This part ties one finger's linkage and its linear actuator to the hand shell of a rehabilitation exoskeleton.

Datum: the first pivot, x away from the hand, y toward the wrist.
- Two bars, 4 mm wide, swing on 2 mm pins at (0, 0) and (10, 0). Their forked ends have 2.8 mm slots, which run 11.5 mm past the pin in the first bar and 6 mm in the second.
- Both bars swing from -55° to -102°, measured from x. The part must stop the upper one, at (10, 0), there.
- The actuator's eye, 8 mm wide, rocks on a 4 mm pin at (58, 55). The pin is 14 mm long and threaded M4 at one end. A 2 mm lead leaves under the eye.
- The shell's flat seat lies at x = 8.3, with M3 threads at y = 20 and 29.

The next finger's unit is 20 mm away at the screws; from there the two close in by 6° toward the wrist and part by 4° away from the hand. The actuator pushes with up to 33 N. Indoor use, wiped with disinfectant. 400 a year.

The pivots, the seat and the actuator eye lie in one plane, so I mill the whole frame from one 15 mm block of 6061. That leaves 5 mm to the next finger at the screws, and 3 mm at the rear of the sole, where the two close in.

At the front it thins to a 2.5 mm blade, which enters the bars' 2.8 mm slots. A small heel beside the second pivot meets the upper bar at -102°. The sole is 3 mm thick; a countersunk M3 head takes 1.7 mm of that and leaves 1.3 mm under it.

From the rear of the sole an arm reaches out to the actuator. It brings in 33 N at up to 47 mm, or 1.55 N m. Even if the sole took all of that beside a screw head, on 8.2 x 3 mm, it would see 126 MPa, under half of what 6061 yields at. The arm ends in a fork with an 8.2 mm slot and 3.4 mm cheeks. I cut the slot 15 mm deep from the pin; the eye needs 4.5 mm, and the lead passes through the rest.

The model, in OpenSCAD:

```openscad
// Finger frame.

$fn = 96;
eps = 0.01;

BAR_W = 4;
BLADE_T = 2.5;
// the frame's heel stops the upper bar short of dead centre and lies in the lower bar's fork
HEEL_AT = 7.2;
HEEL_R = 1.3;
HEEL_FORK = 11.5;
PIN_D = 2;
BAR_GAP = 10;
BAR_ANGLE = -55;
FRAME_W = 15;
FRAME_SOLE = 8.3;
FRAME_T = 3;
FRAME_SCREWS = [20, 29];
FRAME_NOSE = [4.5, 11];
FRAME_NOSE_R = [3.2, 12];
FRAME_FORK = 8.2;
FRAME_NOTCH = 15;
FINGER_REAR = [58, 55];
FINGER_BEND = 47;
EYE_PIN = 4;
SUNK = [3.4, 6.8];  // M3: hole and mouth

FINGER_STOP = BAR_ANGLE - FINGER_BEND;

function polar(r, angle) = r * [cos(angle), sin(angle)];

function turn(angle) = (angle % 360 + 360) % 360;

// The outline that runs anticlockwise round [x, y, radius] lobes; a negative radius is a hollow.
function belt(lobes) =
    let (
        n = len(lobes),
        normals = [
            for (i = [0 : n - 1])
                let (a = lobes[i], b = lobes[(i + 1) % n], span = [b.x - a.x, b.y - a.y])
                atan2(span.y, span.x) - acos((a.z - b.z) / norm(span))
        ]
    )
    [
        for (i = [0 : n - 1])
            let (
                c = lobes[i],
                start = normals[(i + n - 1) % n],
                left = turn(normals[i] - start),
                sweep = c.z > 0 ? left : left - 360,
                steps = max(2, ceil(abs(sweep) / 360 * $fn))
            )
            for (k = [0 : steps])
                [c.x, c.y] + polar(c.z, start + sweep * k / steps)
    ];

// The room of a countersunk screw whose head lies flush at z = 0.
module sunk_hole(size, depth) {
    hole = size[0];
    mouth = size[1];
    rotate_extrude()
        polygon([
            [0, 0.5], [0, -depth - eps], [hole / 2, -depth - eps],
            [hole / 2, (hole - mouth) / 2], [mouth / 2, 0], [mouth / 2, 0.5]
        ]);
}

module frame_outline() {
    x = FINGER_REAR.x;
    y = FINGER_REAR.y;
    top = FRAME_SOLE + FRAME_T;
    r = BAR_W / 2 + 0.2;
    heel = [BAR_GAP, 0] + polar(HEEL_AT, FINGER_STOP) + polar(BAR_W / 2 + HEEL_R, FINGER_STOP - 90);
    hollow = [BAR_GAP, 0] + polar(2 * r + 0.2, FINGER_STOP) + polar(BAR_W / 2 - r, FINGER_STOP - 90);
    polygon(belt([
        [0, 0, r],
        [heel.x, heel.y, HEEL_R],
        [hollow.x, hollow.y, -r],
        [BAR_GAP, 0, r],
        [top + 6, 7, -6],
        [top + 3, y - 19, -3],
        [x - 15, y - 5, -4],
        [x - 6.6, y - 1, -2.2],
        [x, y, 4],
        [x + 0.5, y + 2, 3.5],
        [x - 18.5, y - 4.5, 10],
        [FRAME_SOLE + 3, y - 12.5, 3],
        [FRAME_SOLE - 2.2, r + 3.3, -2.2]
    ]));
}

// Seen from the sole: full width, narrowed at the nose so that the frame enters the bars as a blade.
module frame_nose() {
    lean = atan2((FRAME_W - BLADE_T) / 2, FRAME_NOSE[1] - FRAME_NOSE[0]);
    inner = FRAME_NOSE_R[0];
    outer = FRAME_NOSE_R[1];
    steps = 24;
    side = [
        [-HEEL_FORK, BLADE_T / 2],
        for (i = [0 : steps])
            let (a = lean * i / steps)
            [FRAME_NOSE[0] - inner * tan(lean / 2) + inner * sin(a),
             BLADE_T / 2 + inner * (1 - cos(a))],
        for (i = [0 : steps])
            let (a = lean * (1 - i / steps))
            [FRAME_NOSE[1] + outer * tan(lean / 2) - outer * sin(a),
             FRAME_W / 2 - outer * (1 - cos(a))],
        [FINGER_REAR.y + 10, FRAME_W / 2]
    ];
    polygon(concat(side, [for (i = [len(side) - 1 : -1 : 0]) [side[i].x, -side[i].y]]));
}

// The frame without its screw holes: blade, sole, arm and fork.
module frame_blank() {
    difference() {
        intersection() {
            linear_extrude(FRAME_W + 2, center = true)
                difference() {
                    frame_outline();
                    // reamed in the upper cheek, tapped M4 in the lower, and both plugged while the frame is anodised
                    translate(FINGER_REAR) circle(d = EYE_PIN);
                    for (x = [0, BAR_GAP])
                        translate([x, 0]) circle(d = PIN_D);
                }
            rotate([90, 0, 90])
                linear_extrude(2 * (FINGER_REAR.x + 10), center = true)
                    frame_nose();
        }
        // the fork, deep enough for the lead to pass under the eye
        translate([FINGER_REAR.x - FRAME_NOTCH, FINGER_REAR.y - 15, -FRAME_FORK / 2])
            cube([30, 30, FRAME_FORK]);
    }
}

difference() {
    frame_blank();
    for (y = FRAME_SCREWS)
        translate([FRAME_SOLE + FRAME_T, y, 0])
            rotate([0, 90, 0])
                sunk_hole(SUNK, FRAME_T);
}
```
